- Stands still on a camera's stem while a motor's pinion walks round it and turns the head. It must slip at about 0.6 N m when the head is knocked.
- Stem: stainless, 11.98 mm seat; its shoulder, 14.4 mm across, is the datum.
- Pinion: module 0.5, 18 teeth, 21 mm from the stem's axis, toothed from 1 to 5 mm above the datum.
- Below: a ball bearing 0.1 mm under the datum. Its inner ring stands still and is 17.9 mm across; everything outside that turns. The ring only slides on the stem, so this gear must keep it, and the head with it, from coming off.
- Above: a nut 16 mm across, with its face 5 mm over the datum, presses with 300 N through a disc spring 25 x 12.2 mm, 1.4 mm high when fitted.
- Greased, in dry gas.
- 200 a year.

A centre distance of 21 mm at module 0.5 makes 84 teeth in all, so this gear has 66. Slipping at 0.6 N m puts 0.6 / 0.0165 = 36 N on a tooth, about 43 MPa at the root over a 4 mm face. Brass bears that and slides well on the steel shoulder. The blank is turned and the teeth are hobbed.

The slip torque follows from friction at the shoulder and at the nut: 300 N x 0.15 x (6.6 + 6.1 mm) = 0.57 N m. The nut sets the exact value.

A boss 17.8 mm across and 1 mm high lifts the teeth clear of the turning parts and stays within the bearing's inner ring. It covers that ring, and so keeps the head on the stem. On the other face a recess, 25.6 mm across and 1.4 deep, takes the spring, so the spring adds nothing to the gear's 5 mm. The tips are bevelled by 0.7 mm on that side, from which the pinion slides in.

The model, in FreeCAD:

```python
"""Fixed gear."""

import FreeCAD as App
import Part
from FreeCAD import Vector
from math import acos, cos, degrees, pi, radians, sin, tan

SIDES = (-1, 1)
STEM_SEAT = 12
FINE_M = 0.5
FIXED_TEETH = 66
FINE_W = 4


def polar(r, angle):
    return Vector(r * cos(radians(angle)), r * sin(radians(angle)), 0)


def turn(profile):
    points = [Vector(x, 0, z) for x, z in profile]
    face = Part.Face(Part.makePolygon(points + points[:1]))
    return face.revolve(Vector(0, 0, 0), Vector(0, 0, 1), 360)


def flank(module, teeth, backlash, pitch_r, radii):
    """Half the angle that a 20 degree involute tooth spans at each radius."""
    base, involute = pitch_r * cos(radians(20)), lambda a: tan(a) - a
    return [degrees((pi * module / 2 - backlash) / (2 * pitch_r) + involute(radians(20)) - involute(acos(min(base / r, 1)))) for r in radii]


def gear_outline(module, teeth, backlash, tip=0):
    pitch_r = module * teeth / 2
    radii = (pitch_r - 1.25 * module, pitch_r, pitch_r + module * (1 + tip))
    halves, step = flank(module, teeth, backlash, pitch_r, radii), 360 / teeth
    edges = []
    for k in range(teeth):
        rise, fall = ([polar(r, k * step + s * h) for r, h in zip(radii, halves)] for s in SIDES)
        edges += [
            Part.Arc(*rise).toShape(),
            Part.LineSegment(rise[2], fall[2]).toShape(),
            Part.Arc(*fall[::-1]).toShape(),
            Part.LineSegment(fall[0], polar(radii[0], (k + 1) * step - halves[0])).toShape(),
        ]
    return Part.Face(Part.Wire(edges))


FINE_BACKLASH = 0.05
TOOTH_LEAD_IN = 0.7
FIXED_L = 1 + FINE_W
FIXED_TIP = FINE_M * (FIXED_TEETH / 2 + 1)
ROLL_SPRING = (12.2, 25, 0.7, 1.4)
SPRING_RECESS_R = 12.8
FIXED_PROFILE = [(STEM_SEAT / 2 + 0.01, 0), (8.9, 0), (8.9, 1), (FIXED_TIP, 1), (FIXED_TIP, FIXED_L - TOOTH_LEAD_IN), (FIXED_TIP - TOOTH_LEAD_IN, FIXED_L), (SPRING_RECESS_R, FIXED_L),
                 (SPRING_RECESS_R, FIXED_L - ROLL_SPRING[3]), (STEM_SEAT / 2 + 0.01, FIXED_L - ROLL_SPRING[3])]


def cut_teeth(blank, z, teeth, backlash, width):
    toothed = gear_outline(FINE_M, teeth, backlash, tip=0.1).extrude(Vector(0, 0, width))
    gaps = Part.makeCylinder(FINE_M * teeth / 2 + 2, width).cut(toothed)
    return blank.cut(gaps.translated(Vector(0, 0, z)))


gear = turn(FIXED_PROFILE)
# Half a tooth round, so that the seam of the blank falls in a gap
gear.rotate(Vector(0, 0, 0), Vector(0, 0, 1), 180 / FIXED_TEETH)
gear = cut_teeth(gear, 1, FIXED_TEETH, FINE_BACKLASH, FINE_W)

result = gear
Part.show(result)
```
